A robot's base has a column with cable loops rolling round it. A round cover in two halves keeps hands and dust off them; this is the right half. Heights are from the base's underside, angles from straight ahead.

- Must come off sideways with the robot standing, to change a loop.
- Above: a turning disc, 330 mm across, underside at 207.
- Below: the base's foot, top at 18. Its four M16 bolts stand 150 to each side of the axis, 150 ahead of it and behind it, with heads up to 35.
- Inside: turning parts reach radius 157.5, a fixed tooth 160.
- Behind: a cast box runs out through the cover, 176 wide at height 18, narrowing 4° a side, top at 135.
- Seat: a cast rib at 141° to the right, faced to radius 163.5, with M4 threads at heights 31, 75 and 118.
- The left half meets it in front and behind; a strip inside the front seam joins them.
- No load but a hand. 1,500 a year.

The half must lift away sideways, so it covers just under 180°, with 0.5 mm left between the halves at each seam. It can't go straight out: after 56 mm its lower edge would meet the head of the front foot bolt. With the robot turned straight ahead, draw the half out 40 mm, which frees it from under the disc, lift it 16 mm, and take it away over the bolt heads with 2 mm to spare.

It is 1.5 mm DC01 sheet, laser cut flat and rolled to an inside radius of 163.5. That lies on the faced rib and brings the outside to 330 mm, flush with the disc above. The fixed tooth inside is cleared by 3.5 mm.

Height runs from 21 to 205, which leaves 3 mm over the foot and 2 mm under the turning disc. At the back a notch follows the box's leaning side and stops at 138, 3 mm above its roof. The sheet runs on over the box as a bridge, so the cover stays closed there.

Three 4.5 mm holes take the rib's screws. The front edge has none: the strip is welded behind it and carries the joint to the other half. All openings are cut before rolling.

CAD program (build123d, mm):

```python
"""Right skirt."""

import math
from functools import cache
from typing import NamedTuple
from build123d import *

PITCH = {3: 0.5, 4: 0.7, 5: 0.8, 6: 1, 8: 1.25, 10: 1.5, 16: 2}
CLEARANCE = {3: 3.4, 4: 4.5, 5: 5.5, 6: 6.6, 8: 9, 10: 11, 16: 18}
COUNTERBORE = {3: 6.5, 4: 8, 5: 10, 6: 11, 8: 14, 10: 18, 16: 32}
UP = (Align.CENTER, Align.CENTER, Align.MIN)


def polar(radius, angle):
    return radius * math.cos(math.radians(angle)), radius * math.sin(math.radians(angle))


def grid(xs, ys):
    return tuple((x, y) for x in xs for y in ys)


class Screws(NamedTuple):
    """A pattern of screws. Its face is the joint face, and looks toward the heads."""
    face: Plane
    spots: tuple
    size: int
    length: float
    grip: float

    @property
    def thread(self):
        return math.ceil(self.length - self.grip + 1.5 * PITCH[self.size])

    @property
    def drilled(self):
        return math.ceil(self.thread + 2.5 * PITCH[self.size])

    def seen_from(self, plane):
        return self._replace(face=Plane(plane.location.inverse() * self.face.location))

    def placed(self, plane):
        return self._replace(face=Plane(plane.location * self.face.location))

    def feet(self):
        return [self.face.location * Pos(x, y) for x, y in self.spots]

    def seats(self):
        return [foot * Pos(0, 0, self.grip) for foot in self.feet()]


DRUM_D, SKIRT_T, SKIRT_Z, SKIRT_SEAM = 330, 1.5, (21, 205), 0.5  # the skirt is two half shells, which come off sideways
SKIRT_R = DRUM_D / 2 - SKIRT_T
SKIRT_NOTCH = (33.5, 30.4, 138)  # half angle at the foot and at the top, height
SKIRT_RIB_ANGLE = 141
EDGE_Z = (31, 75, 118)
SEAM_ANGLE, SEAM_Z = 3.5, (100, 166)


def radial(angle, radius, z):
    return Plane((*polar(radius, angle), z), x_dir=(0, 0, 1), z_dir=(*polar(1, angle), 0))


SKIRT_SCREWS = [Screws(radial(angle, SKIRT_R, z), ((0, 0),), 4, 8, SKIRT_T) for angle, z in ((SEAM_ANGLE, EDGE_Z[0]), *grid((SKIRT_RIB_ANGLE, -SKIRT_RIB_ANGLE), EDGE_Z))]
SEAM_SCREWS = [Screws(radial(SEAM_ANGLE, SKIRT_R, z), ((0, 0),), 4, 5, SKIRT_T) for z in SEAM_Z]
TOWER_D = 180


def turned(points, plane=Plane.XY, mode=Mode.ADD, arc=360):
    """A profile of (radius, height), revolved about the plane's axis."""
    with BuildSketch(Plane(plane.origin, x_dir=plane.x_dir, z_dir=-plane.y_dir)) as profile:
        Polygon(*points, align=None)
    revolve(profile.sketch, Axis(plane.origin, plane.z_dir), arc, mode=mode)


def drill(places, diameter, start, end):
    with Locations(*[place * Pos(0, 0, min(start, end)) for place in places]):
        Cylinder(diameter / 2, abs(end - start), align=UP, mode=Mode.SUBTRACT)


def clear(screws, sink=0):
    """The clearance holes over the joint face, with counterbores of that depth."""
    drill(screws.feet(), CLEARANCE[screws.size], -1, screws.grip + 1)
    if sink:
        drill(screws.seats(), COUNTERBORE[screws.size], 0, sink)


def upward(face):
    return face if face.normal_at().Z > 0 else -face


def outline(points, *radii):
    """A polygon with a radius at each corner, or one for all."""
    with BuildSketch() as shape:
        Polygon(*points, align=None)
        for point, radius in zip(points, radii * len(points) if len(radii) == 1 else radii):
            if radius:
                fillet(shape.vertices().sort_by_distance((*point, 0))[0], radius)
    return upward(shape.face())


def hoop(radius, thickness, heights, start, arc, mode=Mode.ADD):
    turned([(radius, heights[0]), (radius + thickness, heights[0]), (radius + thickness, heights[1]), (radius, heights[1])], Plane.XY.rotated((0, 0, start)), mode, arc)


def fanned(half, radii, turn=0):
    """A lump across the drum's wall with radial flanks. half: one side of its outline as (angle, height), and radii its corners."""
    def section(x):
        side = [(x * math.tan(math.radians(angle)), z) for angle, z in half]
        return Plane.YZ.offset(x) * outline(side + [(-y, z) for y, z in side[::-1]], *radii, *radii[::-1])

    with BuildPart() as lump:
        loft([section(x) for x in (TOWER_D / 2, DRUM_D * 0.6)], ruled=True)
    return Rot(0, 0, turn) * lump.part


def skirt_holes(side):
    return [screws for screws in SKIRT_SCREWS + SEAM_SCREWS if screws.face.origin.Y * side > 0]


def half_skirt(side):
    """From the seam to the middle of the arch over the box; side 1 is the left half."""
    gap, (foot, top, height) = math.degrees(SKIRT_SEAM / SKIRT_R), SKIRT_NOTCH
    with BuildPart() as skirt:
        hoop(SKIRT_R, SKIRT_T, SKIRT_Z, gap / 2 + 90 * (side - 1), 180 - gap)
        add(fanned([(foot, SKIRT_Z[0]), (top, height)], (0, 0), 180), mode=Mode.SUBTRACT)
        for screws in skirt_holes(side):
            clear(screws)
    return skirt.part


@cache
def make_right_skirt():
    return half_skirt(-1)


result = make_right_skirt()
```
